A mechanical hand has a thumb of three linked bones, posed by hand; this one is the second. Its joint with the first bone is the datum, with x towards the middle of the hand and y up. The next joint lies at (-20, -19), so that the thumb bends downwards. At both joints the bone turns on a 3.95 mm journal with 3.3 mm between shoulder and washer. A link steers it through a bush at (11, -8), pressed in by a knurled 4.02 mm spigot, 2.8 mm long. When someone pushes the thumb's tip with 10 N, 42 mm from the datum, the link answers with up to 53 N. Three are needed a year, for use in damp air and in air at 50 °C.

Three parallel holes in one plane call for a plate. Aluminium 5052 of 3 mm leaves 0.3 mm of end play on the journals and houses the 2.8 mm spigot. It is laser-cut with pilot holes, reamed and anodised.

The joints are reamed to 4 mm for 0.05 mm of running play. The link's bush is pressed into the third 4 mm hole, with its lead-in on the opposite face to theirs.

The bone is an elbow, because the link's lug and the next joint lie on different sides of the datum joint. Rounds of 7, 6 and 4 mm radius surround the three holes, and a hollow arc of 25 mm joins the lower end to the lug. The arc keeps the inside of the elbow full: at the 3 mm hole through the middle, nearly 6 mm of metal stays on either side. The push of 10 N is therefore no concern for strength.

The part in CadQuery (millimetres):

```python
"""Thumb middle."""

import math
import cadquery as cq

PLATE = 3
LEAD_IN = 0.3
PIVOT_D = 4
PIVOT = (0, 0)
THUMB_TAIL, THUMB_DIP = (11, -8), (-20, -19)
THUMB_HOLE, TIP_HOLE = (-10, -11), 3
JOINT_R = 7
LUG_R = 4
THUMB_DIP_R, THUMB_KNEE, THUMB_CROOK = 6, (-16, -19, 6), -25
THUMB_MIDDLE_BORES = [(PIVOT, PIVOT_D, ">Z"), (THUMB_DIP, PIVOT_D, ">Z"), (THUMB_TAIL, PIVOT_D, "<Z")]


def turned(point, angle):
    c, s = math.cos(angle), math.sin(angle)
    return cq.Vector(point.x * c - point.y * s, point.x * s + point.y * c)


def span(first, second, bow):
    """The outward normals at both ends of a line, or an arc of radius bow, that touches two rounds."""
    (a, ra), (b, rb) = [(cq.Vector(x, y), r) for x, y, r in (first, second)]
    way, apart = (b - a).normalized(), (b - a).Length
    if not bow:
        return [turned(way, -math.acos((ra - rb) / apart))] * 2
    cosine = ((bow - rb) ** 2 - (bow - ra) ** 2 - apart ** 2) / (2 * (bow - ra) * apart)
    out = turned(way, -math.acos(cosine))
    return [out, (b - a + out * (bow - ra)) * (1 / (bow - rb))]


def tangent_outline(*items):
    """Runs anticlockwise past rounds (x, y, r), straight from one to the next, or in an arc where a radius stands between them."""
    rounds = [(item, 0 if isinstance(after, tuple) else after) for item, after in zip(items, items[1:] + items[:1])
              if isinstance(item, tuple)]
    spans = []
    for (first, bow), (second, _) in zip(rounds, rounds[1:] + rounds[:1]):
        leave, meet = span(first, second, bow)
        start = cq.Vector(*first[:2]) + leave * first[2]
        end = cq.Vector(*second[:2]) + meet * second[2]
        spans.append(((start.x, start.y), (end.x, end.y), bow))
    outline = cq.Workplane("XY").moveTo(*spans[0][0])
    for (_, end, bow), (onward, *_) in zip(spans, spans[1:] + spans[:1]):
        outline = outline.radiusArc(end, -bow) if bow else outline.lineTo(*end)
        outline = outline.tangentArcPoint(onward, relative=False)
    return outline.close()


def reamed_holes(plate, bores, lead_in=LEAD_IN):
    """Cuts reamed holes through the plate."""
    for at, d, side in bores:
        plate = plate.faces(side).workplane(origin=(*at, 0)).cskHole(d, d + 2 * lead_in, 90)
    return plate


outline = tangent_outline((*PIVOT, JOINT_R), (*THUMB_DIP, THUMB_DIP_R), THUMB_KNEE, THUMB_CROOK, (*THUMB_TAIL, LUG_R))
middle = reamed_holes(outline.extrude(PLATE), THUMB_MIDDLE_BORES)
middle = middle.faces(">Z").workplane(origin=(*THUMB_HOLE, 0)).hole(TIP_HOLE)

result = middle
```
